A plastic roller 51.8 mm long turns on two small bearings, 3 × 7 × 3 mm, set flush in its ends. Design the part between them, which keeps the inner rings at their distance when the stack is closed up from outside. Measured from the roller's middle, the bearings' inner faces lie at ±22.9 mm.

The roller's bore is 5.5 mm there and turns at about 2,100 rpm. A fixed 3 mm axle is pushed through from one end after both bearings are in. The inner rings are about 4.3 mm across at their faces; the outer rings must not be touched. Side load is slight, under 10 N. Each year takes 1,200 pieces.

Stock 304 tube of 4 mm with a 0.4 mm wall already has the right section, so the part is only cut to 45.8 mm, the distance between the bearings. Its 4 mm outside stays within the inner rings' 4.3 mm and leaves 0.75 mm to the turning bore.

The 3.2 mm bore gives the axle 0.1 mm a side and leads it to the second bearing, which nobody can see at that moment. This works only if the sleeve is centred while the second bearing is pressed in, because it could otherwise drop by 0.75 mm and block the axle.

The ends must be square, as they set the rings. Under 10 N the wall's 4.5 mm² sees about 2 MPa.

The model, in build123d:

```python
"""Press sleeve, built along z from one end; the roller's middle lies at z = 22.9."""

from build123d import *

BEARINGS = {"683": (3, 7, 3), "686": (6, 13, 5), "698": (8, 19, 6), "6801": (12, 21, 5)}
LIFT_ROLLER_L = 29.8
PRESS_ROLLER_L = 51.8
SLEEVE_D, SLEEVE_WALL = 4, 0.4
LIFT_SLEEVE_L, PRESS_SLEEVE_L = (length - 2 * BEARINGS["683"][2] for length in (LIFT_ROLLER_L, PRESS_ROLLER_L))


def ring(bore, outside, length):
    with BuildPart() as piece:
        with BuildSketch():
            Circle(outside / 2)
            Circle(bore / 2, mode=Mode.SUBTRACT)
        extrude(amount=length)
    return piece.part


length = PRESS_SLEEVE_L

result = ring(SLEEVE_D - 2 * SLEEVE_WALL, SLEEVE_D, length)
```
